Fixed body of a welding robot's wrist end; 600 a year. From the front plate's face, z runs forward on the roll axis, x down, y across (mm).
- Plate: meets at z −15 with a gap of 0.3, 104 round, 94 over four flats; eight M4, radius 47, 26° either side of x and y; its 80 spigot, with an O-ring, enters to z −19.5 and clamps the bearing
- Roller bearing 80: z −19.5 to −32.5
- Gear 74: to −44. Lock ring 58: to −53. Seal 55: −57 to −64. Spindle 42: to −68
- Pinion 20: x 45, from −35. Its bush 26: x 45, y 0.4, from −45.5 back; cap screws M4, y ±18
- Forearm: z −68, 94 round the axis, 76 wide to x 101; M8 at (−26, ±26), (45, ±29); 6 mm dowels (−37, 0), (60, 27)
- Grease screws M6, washers 11: x ±31.5, z −26, side −y; x 31.5, z −39.5, side +y
- Bracket screw M4: x −48.5, z −35, side −y

Knocks bring 111 N m to the forearm face.

The body must join a round bearing seat to a forearm that hangs well below the axis. That shape is costly to cut from solid, and 600 a year doesn't pay for a die, so it is sand cast in A356.

It parts at y = 0, with 1.5° of draft and 2.5 mm of stock on both end faces. Cores form the central hole and a pocket that takes metal out of the arm.

The seats step down from front to back: 80, 76, 60, 55 and 46 mm. Bearing and seal seats can therefore be bored from the front in one holding and share an axis. The belly is 112 mm across, which leaves up to 16 mm of metal over the bearing; the flat sides leave 7.

Each grease port has a cast pad and a 16 mm spot face, so its 11 mm washer lies on metal all round. A lug across the top carries the bracket screw. Where the arm would meet the forearm face in a knife edge, its tip is milled to a land at x 101.

CAD program (build123d, mm):

```python
"""Wrist casting."""

import functools
import math
from build123d import *

BREAK = 0.5
EDGE = 0.3  # off a cut edge that a hand meets
PITCH = {4: 0.7, 5: 0.8, 6: 1.0, 8: 1.25}
REAMED = 0.03
WRIST_FLATS, WRIST_D, BELLY_D, WRIST_REAR_D = 94, 104, 112, 92
CASTING_FRONT, BELLY_FRONT, BELLY_REAR = -15, -30, -48
CASTING_REAR = -68  # joint face toward the rest of the arm
JOINT_W, JOINT_TIP, JOINT_BLEND = 76, 101, 10  # the outline of that face; its tip is milled back to a land
DRAFT, CAST_STOCK, CAST_FILLET = 1.5, 2.5, 2
RIM_RUN_OUT = 2  # the depth within which a rim's chamfer runs out on the sloping sides
LUG_TOP, LUG_ROOT, LUG_HALF, LUG_FRONT, LUG_REAR = 53, 18, 45, -29, -47
LUG_SCREW = (-48.5, -35)  # x, z; it blanks the hole for a cable bracket
ARM_FRONT, ARM_TIP, ARM_DROP, ARM_W, ARM_BLEND = -17, 47, 104.5, (56, 77), 5
ARM_POCKET = ((CASTING_REAR - 1, 63, 94, 44), (-50, 64, 76, 26))  # z, from x, to x, width
PORT_X, PORT_SEAT, PORT_SPOT_D, PORT_THREAD = 31.5, 40.5, 16, 11
PORT_PAD_D, PORT_PAD_ROOT = 16, 25  # a cast pad under each port keeps a closed land round its sealing washer
ARM_BOLTS, ARM_BOLT_DEPTH = ((-26, -26), (-26, 26), (45, -29), (45, 29)), 12
ARM_DOWELS = ((-37, 0), (60, 27))
ARM_DOWEL_D = 6
ARM_DOWEL_DEPTH = 9
BEARING_D = 80
BEARING_W = 13
BEARING_FRONT = -19.5
BEARING_REAR, PORT_Z = BEARING_FRONT - BEARING_W, BEARING_FRONT - BEARING_W / 2
REAR_SEAL, REAR_SEAL_Z = (42, 55, 7), -64
GEAR_ROOM_D, GEAR_ROOM_Z, RING_ROOM_D, TAIL_HOLE_D = 76, -46, 60, 46
MODULE, GEAR_TEETH, PINION_TEETH = 1, 72, 18
GEAR_CENTRES = MODULE * (GEAR_TEETH + PINION_TEETH) / 2
TEETH_FRONT = -35
GEAR_REAR = -44
PINION_HOLE_D = 22
PINION_HOLE_Z = -34
ECCENTRIC_D = 26
THROW = 0.4
ECCENTRIC_FRONT = -45.5
CAP_SCREW_Y = 18
CAP_SCREW_DEPTH = 9
PLATE_SCREW_R, PLATE_SCREW_ANGLE, PLATE_SCREW_DEPTH = 47, 26, 9
PLATE_SCREWS = [90 * quarter + side * PLATE_SCREW_ANGLE for quarter in range(4) for side in (-1, 1)]


def R(size):
    """A radius on a corner of a half section."""
    return "fillet", size


def half_section(*corners):
    """The face to revolve: corners are (diameter, z), with R() where the edge is rounded."""
    with BuildSketch() as sketch:
        with BuildLine():
            Polyline([(d / 2, z) for d, z, *_ in corners], close=True)
        make_face()
        for d, z, (kind, size) in (corner for corner in corners if len(corner) == 3):
            vertex = sketch.vertices().sort_by_distance((d / 2, z, 0))[0]
            chamfer(vertex, size) if kind == "chamfer" else fillet(vertex, size)
    return Plane.XZ * sketch.sketch


def polar(radius, angles, z=0):
    return [(radius * math.cos(math.radians(a)), radius * math.sin(math.radians(a)), z) for a in angles]


def from_behind(points):
    return [Location(point, (180, 0, 0)) for point in points]


def drill_point(d):
    return d / 2 / math.tan(math.radians(59))


def tap_drill(d):
    return round(d - PITCH[d], 1)


def tap_drill_depth(d, depth):
    return depth + 3 * PITCH[d]


class Drilled(BasePartObject):
    """A blind hole down from the current locations, ending in the drill's point."""

    def __init__(self, d, depth):
        super().__init__(Solid.revolve(half_section((0, 0), (d, 0), (d, -depth), (0, -depth - drill_point(d))).face(), 360, Axis.Z), mode=Mode.SUBTRACT)


class Tapped(BasePartObject):
    """A blind coarse thread, with the tap drill running on below it."""

    def __init__(self, d, depth):
        core, deep = tap_drill(d), tap_drill_depth(d, depth)
        section = half_section((0, 0), (d, 0), (d, -depth), (core, -depth), (core, -deep), (0, -deep - drill_point(core)))
        super().__init__(Solid.revolve(section.face(), 360, Axis.Z), mode=Mode.SUBTRACT)


class Bored(BasePartObject):
    """A plain or flat-bottomed hole down from the current locations."""

    def __init__(self, d, depth):
        super().__init__(Solid.make_cylinder(d / 2, depth, Plane((0, 0, -depth))), mode=Mode.SUBTRACT)


class Broken(BasePartObject):
    """A chamfer on the mouth of a hole of d, at the current locations."""

    def __init__(self, d):
        super().__init__(Solid.make_cone(d / 2 - EDGE, d / 2 + EDGE, 2 * EDGE, Plane((0, 0, -2 * EDGE))), mode=Mode.SUBTRACT)


def side_face(x, out, z, side=-1):
    """A place on the casting's near side (or its far side, 1), with its z axis pointing outward."""
    return Location((x, side * out, z), (-side * 90, 0, 0))


GEAR_PORT = side_face(PORT_X, PORT_SEAT, (TEETH_FRONT + GEAR_REAR) / 2, side=1)
BEARING_PORTS = [side_face(x, PORT_SEAT, PORT_Z) for x in (-PORT_X, PORT_X)]
GREASE_PORTS = [*BEARING_PORTS, GEAR_PORT]
LUG_PLACE = side_face(LUG_SCREW[0], LUG_HALF, LUG_SCREW[1])
ECCENTRIC_SEAT = (GEAR_CENTRES, THROW, CASTING_REAR)
CAP_SCREWS = [(GEAR_CENTRES, y, CASTING_REAR) for y in (-CAP_SCREW_Y, CAP_SCREW_Y)]
PORT_DRILL_DEPTH, LUG_SCREW_DEPTH = 22, 8


@functools.cache
def wrist_body():
    """The outside as cast, with stock on both end faces. It parts at y = 0."""
    front, rear = CASTING_FRONT + CAST_STOCK, CASTING_REAR - CAST_STOCK
    with BuildPart() as body:
        revolve(half_section((0, front), (WRIST_D, front), (WRIST_D, CASTING_FRONT), (BELLY_D, BELLY_FRONT, R(20)), (BELLY_D, BELLY_REAR, R(15)), (WRIST_REAR_D, rear), (0, rear)), Axis.Z)
        with BuildSketch(Plane.XZ):  # side flats, and the slopes that rise from the plate's upper and lower flats
            flat, belly = WRIST_FLATS / 2 + BREAK, BELLY_D / 2 + 3
            Polygon((-flat, 0), (-flat, CASTING_FRONT), (-belly, BELLY_FRONT), (-belly, rear - 5), (belly, rear - 5), (belly, BELLY_FRONT), (flat, CASTING_FRONT), (flat, 0), align=None)
        extrude(amount=WRIST_FLATS / 2, both=True, taper=DRAFT, mode=Mode.INTERSECT)
        for z, drop, width in ((ARM_FRONT, ARM_TIP, ARM_W[0]), (rear, ARM_DROP, ARM_W[1])):
            with BuildSketch(Plane.XY.offset(z)):  # the arm that runs back and down to the wrist's pitch joint
                with BuildLine():
                    Polyline((drop - width / 2, -width / 2), (0, -width / 2), (0, width / 2), (drop - width / 2, width / 2))
                    ThreePointArc((drop - width / 2, width / 2), (drop, 0), (drop - width / 2, -width / 2))
                make_face()
        loft(ruled=True)
        fillet([edge for edge in body.edges(Select.NEW) if edge.center().Z > rear + 0.1], ARM_BLEND)
        with BuildSketch(Plane.XZ):  # the lug across the top
            with Locations((-(LUG_TOP + LUG_ROOT) / 2, (LUG_FRONT + LUG_REAR) / 2)):
                RectangleRounded(LUG_TOP - LUG_ROOT, LUG_FRONT - LUG_REAR, 4)
        extrude(amount=LUG_HALF, both=True, taper=DRAFT)
        fillet(body.edges(Select.NEW), CAST_FILLET)
        with BuildSketch(*[Plane(port * Pos(0, 0, PORT_PAD_ROOT - PORT_SEAT)) for port in GREASE_PORTS]):
            Circle(PORT_PAD_D / 2)
        extrude(amount=PORT_SEAT + CAST_STOCK - PORT_PAD_ROOT, taper=DRAFT)
    return body.part


def arm_pocket():
    with BuildPart() as pocket:
        for z, upper, lower, width in ARM_POCKET:
            with BuildSketch(Plane.XY.offset(z)), Locations(((upper + lower) / 2, 0)):
                Ellipse((lower - upper) / 2, width / 2)
        loft(ruled=True)
        fillet(pocket.faces().sort_by(Axis.Z)[-1].edges(), CAST_FILLET)
    return pocket.part


def front_rim():
    """The outline of the casting's face toward the plate. Its upper and lower flats have draft."""
    side, crown = WRIST_FLATS / 2, WRIST_FLATS / 2 + BREAK
    corner = crown - side * math.tan(math.radians(DRAFT))
    with BuildSketch(Plane.XY.offset(CASTING_FRONT)) as rim:
        Circle(WRIST_D / 2)
        Polygon((crown, 0), (corner, side), (-corner, side), (-crown, 0), (-corner, -side), (corner, -side), align=None, mode=Mode.INTERSECT)
    return rim.sketch.face()


JOINT_END = JOINT_TIP - JOINT_W / 2  # centre of the joint face's round end


def joint_rim():
    """The outline of the joint face."""
    with BuildSketch(Plane.XY.offset(CASTING_REAR)) as rim:
        Circle(WRIST_FLATS / 2)
        SlotCenterPoint((JOINT_END / 2, 0), (JOINT_END, 0), JOINT_W)
        fillet([corner for corner in rim.vertices() if 0 < corner.X < WRIST_FLATS / 2 and corner.Y], JOINT_BLEND)
    return rim.sketch.face()


def rim_chamfer(rim, sense):
    """What a chamfer mill takes off round an end face that looks along z (1) or against it (-1)."""
    foot = Pos(0, 0, -sense * RIM_RUN_OUT) * Face(rim.outer_wire().offset_2d(RIM_RUN_OUT - EDGE, Kind.INTERSECTION))
    foot = foot if foot.normal_at().Z * sense > 0 else -foot
    with BuildPart() as waste:
        extrude(foot, RIM_RUN_OUT)
        extrude(foot, RIM_RUN_OUT, taper=45, mode=Mode.SUBTRACT)
    return waste.part


with BuildPart() as casting:
    add(wrist_body())
    split(bisect_by=Plane.XY.offset(CASTING_FRONT), keep=Keep.BOTTOM)
    split(bisect_by=Plane.XY.offset(CASTING_REAR), keep=Keep.TOP)
    add(arm_pocket(), mode=Mode.SUBTRACT)
    chamfer(casting.faces().sort_by(Axis.Z)[0].inner_wires()[0].edges(), EDGE)
    add([rim_chamfer(front_rim(), 1), rim_chamfer(joint_rim(), -1)], mode=Mode.SUBTRACT)
    with BuildSketch(Plane.XY.offset(CASTING_REAR)), Locations((JOINT_END, 0)):  # the land, where the arm would meet the joint face in a knife edge
        Rectangle(JOINT_W, 2 * JOINT_W, align=(Align.MIN, Align.CENTER))
        Circle(JOINT_W / 2, mode=Mode.SUBTRACT)
    extrude(amount=RIM_RUN_OUT, mode=Mode.SUBTRACT)
    seal_front = REAR_SEAL_Z + REAR_SEAL[2]
    revolve(half_section((0, CASTING_FRONT), (BEARING_D + 2 * BREAK, CASTING_FRONT), (BEARING_D, CASTING_FRONT - BREAK), (BEARING_D, BEARING_REAR), (GEAR_ROOM_D, BEARING_REAR), (GEAR_ROOM_D, GEAR_ROOM_Z),
                         (RING_ROOM_D, GEAR_ROOM_Z), (RING_ROOM_D, seal_front), (REAR_SEAL[1] + 2 * BREAK, seal_front), (REAR_SEAL[1], seal_front - BREAK), (REAR_SEAL[1], REAR_SEAL_Z),
                         (TAIL_HOLE_D, REAR_SEAL_Z), (TAIL_HOLE_D, CASTING_REAR + EDGE), (TAIL_HOLE_D + 2 * EDGE, CASTING_REAR), (0, CASTING_REAR)), Axis.Z, mode=Mode.SUBTRACT)
    with Locations(from_behind([ECCENTRIC_SEAT])):
        CounterSinkHole(ECCENTRIC_D / 2, ECCENTRIC_D / 2 + BREAK, ECCENTRIC_FRONT - CASTING_REAR, 90)
        Bored(PINION_HOLE_D, PINION_HOLE_Z - CASTING_REAR)
    with Locations(polar(PLATE_SCREW_R, PLATE_SCREWS, CASTING_FRONT)):
        Tapped(4, PLATE_SCREW_DEPTH)
    with Locations(from_behind(CAP_SCREWS)):
        Tapped(4, CAP_SCREW_DEPTH)
    with Locations(from_behind([(x, y, CASTING_REAR) for x, y in ARM_BOLTS])):
        Tapped(8, ARM_BOLT_DEPTH)
        Broken(8)
    with Locations(from_behind([(x, y, CASTING_REAR) for x, y in ARM_DOWELS])):
        Drilled(ARM_DOWEL_D - REAMED, ARM_DOWEL_DEPTH + BREAK)
    with Locations(GREASE_PORTS):
        Cylinder(PORT_SPOT_D / 2, 10, align=(Align.CENTER, Align.CENTER, Align.MIN), mode=Mode.SUBTRACT)
        Tapped(6, PORT_THREAD)
        Drilled(tap_drill(6), PORT_DRILL_DEPTH)
    with Locations(LUG_PLACE):
        Tapped(4, LUG_SCREW_DEPTH)

result = casting.part
```
